This link joins a SCARA robot's shoulder to its elbow, 250 mm apart. Heights are from its underside.

- Shoulder reducer, from below: body 72 mm across up to 24 mm; output face at 27 mm with a 52 mm pilot and eight M5 threads on 40 mm. A pressed cap with a 60 mm spigot closes the top at 37 mm.
- Elbow reducer, from above: body 63 mm; output face at 15 mm, 44 mm pilot, six M5 threads on 34 mm. Its flange starts at 42 mm. A 70 × 3 mm cover closes the underside, held by four M3 screws on 60 mm.
- Stop posts on M6 screws: two below, 57 mm from the shoulder axis toward the elbow, 9° either side of the centre line; one above, 47 mm from the elbow axis, with five positions 26° apart, the middle one toward the shoulder. Blows up to 6 kN.
- The elbow carries 95 N and 11 N·m. Drive peaks are 56 and 34 N·m.
- Light and stiff; 150 a year.

Two bored seats must stay parallel and 250 mm apart, so I mill the arm from 6061 plate. At 150 a year that avoids a casting pattern.

The plan tapers from 98 to 82 mm across. Bores of 74 and 65 mm clear the reducer bodies by 1 mm all round. The outputs bolt to webs of 7 mm at the shoulder and 8 mm at the elbow. The elbow reducer sits deep, so a boss drops 9 mm below the arm to hold its screws and cover. A raised pad, 4 mm high, carries the upper stop post and ends 1 mm below the elbow reducer's flange.

Three pockets from below lighten the middle, leaving 7 mm walls, a 7 mm top and 6 mm ribs. At the first pocket the moment is about 28 N·m, and 28,000 × 26 / 120,000 gives 6 MPa, so stiffness matters and not strength. The open underside is softer in twist than a closed box. The pockets start 68 mm out, which leaves solid metal round the lower stop screws. Their 8 mm corners suit a stout cutter.

The part in build123d (millimetres):

```python
"""Inner arm."""

import math
from build123d import *

INNER_L = 250
SHOULDER_SWING = 132
ELBOW_SWING = 142
PITCH = {3: 0.5, 4: 0.7, 5: 0.8, 6: 1}  # metric coarse
CLEAR = {3: 3.4, 4: 4.5, 5: 5.5, 6: 6.6, 8: 9}  # clearance holes, ISO 273
LEAD_IN = 0.5
COLUMN_H = 248
RING_H = 12
RING_TOP = COLUMN_H + RING_H
REDUCER_FLANGE_T = 10
OUTPUT_PILOT_H = 2
SIZE_20 = dict(flange=93, pilot=56, pcd=82, screws=8, screw=5, body=72, length=38, teeth_d=50.8, race=57, output=52, bore=20, output_pcd=40, output_screws=8, seals=(60, 26))
SIZE_17 = dict(flange=79, pilot=48, pcd=71, screws=6, screw=4, body=63, length=37, teeth_d=43.2, race=48, output=44, bore=19, output_pcd=34, output_screws=6, seals=(52, 22))
ARM_Z, ARM_H, SHOULDER_D, ELBOW_D, ARM_EDGE = RING_TOP + REDUCER_FLANGE_T + 1, 37, 98, 82, 1
ELBOW_PAD_R, ELBOW_PAD_H, BOSS_DROP, EDGE_END = 53, 4, 9, 208
CAP_SPIGOT_D = 60
CAP_SEAT = 3
ARM_WALL, ARM_SKIN, ARM_RIB, ARM_POCKET_X, ARM_POCKETS, ARM_POCKET_R = 7, 7, 6, (68, 196), 3, 8
BODY_ROOM, ELBOW_WEB, ELBOW_ROOM_D = 2, 8, 50
ELBOW_CAP_D, ELBOW_CAP_T, ELBOW_CAP_PCD = 70, 3, 60
STOP_TAP = 13
SHOULDER_STOP = dict(swing=SHOULDER_SWING, post=55.5, step=30, anchors=(57, 9), buffer=(47.5, 66.5))  # radii and degrees
ELBOW_STOP = dict(swing=ELBOW_SWING, post=47, step=26, anchors=(49.5, 8.5), buffer=(40.5, 58))
FRAME_Z = ARM_Z + ARM_H + ELBOW_PAD_H + 1 + REDUCER_FLANGE_T


def polar(radius, angle, centre=(0, 0)):
    return centre[0] + radius * math.cos(math.radians(angle)), centre[1] + radius * math.sin(math.radians(angle))


def bolt_circle(pcd, count, start=0, centre=(0, 0)):
    return [polar(pcd / 2, start + k * 360 / count, centre) for k in range(count)]


def output_holes(size, centre=(0, 0)):
    return bolt_circle(size["output_pcd"], size["output_screws"], 0, centre)


def stop_holes(stop, behind, centre=(0, 0)):
    """The middle one gives the full range."""
    return [polar(stop["post"], behind + k * stop["step"], centre) for k in (0, -1, 1, -2, 2)]


def anchors(stop):
    return [polar(stop["anchors"][0], side * stop["anchors"][1]) for side in (1, -1)]


ORIGIN = (0, 0)
ELBOW = (INNER_L, 0)
SHOULDER_FACE, ELBOW_FACE = RING_TOP + SIZE_20["length"] - ARM_Z, FRAME_Z - SIZE_17["length"] - ARM_Z
ELBOW_STOP_HOLES = stop_holes(ELBOW_STOP, 180, ELBOW)
ELBOW_CAP_HOLES = bolt_circle(ELBOW_CAP_PCD, 4, 45)
SHORT_TAP = 7
ON_END = (Align.CENTER, Align.CENTER, Align.MIN)
FLIP = Rot(180, 0, 0)


def half_section(*corners):
    """Half of a turned piece, from corners (diameter, z) or (diameter, z, chamfer)."""
    spots, points = [Vector(c[0] / 2, c[1]) for c in corners], []
    for k, corner in enumerate(corners):
        near = (spots[k - 1], spots[(k + 1) % len(spots)])
        points += [spots[k] + (other - spots[k]).normalized() * corner[2] for other in near] if len(corner) > 2 else [spots[k]]
    return Plane.XZ * Face(Wire.make_polygon(points))


def rounds(spots, d, z0, z1, mode=Mode.SUBTRACT):
    """Upright holes, or with Mode.ADD bosses, from z0 to z1."""
    with Locations(*[(x, y, min(z0, z1)) for x, y in spots]):
        Cylinder(d / 2, abs(z1 - z0), align=ON_END, mode=mode)


def seat(spot, d, mouth, floor):
    """A bore with a lead-in at its mouth."""
    way = math.copysign(1, floor - mouth)
    add(Pos(*spot) * Solid.revolve(half_section((0, mouth), (d + 2 * LEAD_IN, mouth), (d, mouth + way * LEAD_IN), (d, floor), (0, floor)), 360, Axis.Z), mode=Mode.SUBTRACT)


def tap_drill_depth(size, depth):
    return depth + 2.5 * PITCH[size]


def tapped_at(places, size, depth):
    """Blind threads that run against each place's z."""
    with Locations(*places):
        Cylinder(size / 2, depth, align=(Align.CENTER, Align.CENTER, Align.MAX), mode=Mode.SUBTRACT)
        Cylinder((size - PITCH[size]) / 2, tap_drill_depth(size, depth), align=(Align.CENTER, Align.CENTER, Align.MAX), mode=Mode.SUBTRACT)


def tapped(spots, size, z, depth):
    """Blind threads from the face at z: downward, or upward if depth is negative."""
    tapped_at([Pos(x, y, z) * (FLIP if depth < 0 else Pos()) for x, y in spots], size, abs(depth))


def arm_outline(inset=0):
    big, small = SHOULDER_D / 2 - inset, ELBOW_D / 2 - inset
    touch = math.degrees(math.acos((big - small) / INNER_L))
    with BuildSketch() as outline:
        with BuildLine():
            rear = ThreePointArc(polar(big, touch), (-big, 0), polar(big, -touch))
            front = ThreePointArc(polar(small, -touch, ELBOW), (INNER_L + small, 0), polar(small, touch, ELBOW))
            Line(rear @ 1, front @ 0)
            Line(front @ 1, rear @ 0)
        make_face()
    return outline.sketch


def arm_half_width(x):
    lean = math.asin((SHOULDER_D - ELBOW_D) / 2 / INNER_L)
    return SHOULDER_D / 2 / math.cos(lean) - x * math.tan(lean)


pad_top, pocket_l = ARM_H + ELBOW_PAD_H, (ARM_POCKET_X[1] - ARM_POCKET_X[0] + ARM_RIB) / ARM_POCKETS - ARM_RIB
with BuildPart() as arm:
    extrude(arm_outline(), amount=ARM_H)
    chamfer(arm.edges().group_by(Axis.Z)[-1], ARM_EDGE)
    with BuildSketch():  # the chamfer runs out before the pad
        add(arm_outline())
        with Locations((EDGE_END, 0)):
            Rectangle(INNER_L, INNER_L, align=(Align.MIN, Align.CENTER), mode=Mode.INTERSECT)
    extrude(amount=ARM_H)
    with Locations(*[(EDGE_END, side * (arm_half_width(EDGE_END) + ARM_EDGE), ARM_H - 2 * ARM_EDGE) for side in (1, -1)]):
        Cone(0, 3 * ARM_EDGE, 3 * ARM_EDGE, align=ON_END, mode=Mode.SUBTRACT)
    with BuildSketch():
        add(arm_outline())
        with Locations(ELBOW):
            Circle(ELBOW_PAD_R, mode=Mode.INTERSECT)
    extrude(amount=pad_top)
    rounds([ELBOW], ELBOW_D, -BOSS_DROP, 0, Mode.ADD)
    with BuildSketch() as pockets:
        for k in range(ARM_POCKETS):
            start = ARM_POCKET_X[0] + k * (pocket_l + ARM_RIB)
            Polygon(*[(x, side * (arm_half_width(x) - ARM_WALL)) for x, side in ((start, 1), (start, -1), (start + pocket_l, -1), (start + pocket_l, 1))], align=None)
        fillet(pockets.vertices(), ARM_POCKET_R)
    extrude(amount=ARM_H - ARM_SKIN, mode=Mode.SUBTRACT)
    # shoulder: the reducer enters from below, its screws lie under the cap
    seat(ORIGIN, SIZE_20["body"] + BODY_ROOM, 0, SHOULDER_FACE - OUTPUT_PILOT_H)
    seat(ORIGIN, SIZE_20["output"], SHOULDER_FACE - OUTPUT_PILOT_H, SHOULDER_FACE)
    seat(ORIGIN, CAP_SPIGOT_D, ARM_H, ARM_H - CAP_SEAT)
    rounds(output_holes(SIZE_20), CLEAR[5], 0, ARM_H)
    tapped(anchors(SHOULDER_STOP), 6, 0, -STOP_TAP)
    # elbow: the reducer enters from above
    seat(ELBOW, SIZE_17["body"] + BODY_ROOM, pad_top, ELBOW_FACE + OUTPUT_PILOT_H)
    seat(ELBOW, SIZE_17["output"], ELBOW_FACE + OUTPUT_PILOT_H, ELBOW_FACE)
    seat(ELBOW, ELBOW_CAP_D, -BOSS_DROP, ELBOW_CAP_T - BOSS_DROP)
    rounds([ELBOW], ELBOW_ROOM_D, -BOSS_DROP, ELBOW_FACE - ELBOW_WEB)
    rounds(output_holes(SIZE_17, ELBOW), CLEAR[5], 0, ARM_H)
    tapped([(INNER_L + x, y) for x, y in ELBOW_CAP_HOLES], 3, ELBOW_CAP_T - BOSS_DROP, -SHORT_TAP)
    tapped(ELBOW_STOP_HOLES, 6, pad_top, STOP_TAP)

result = arm.part
```
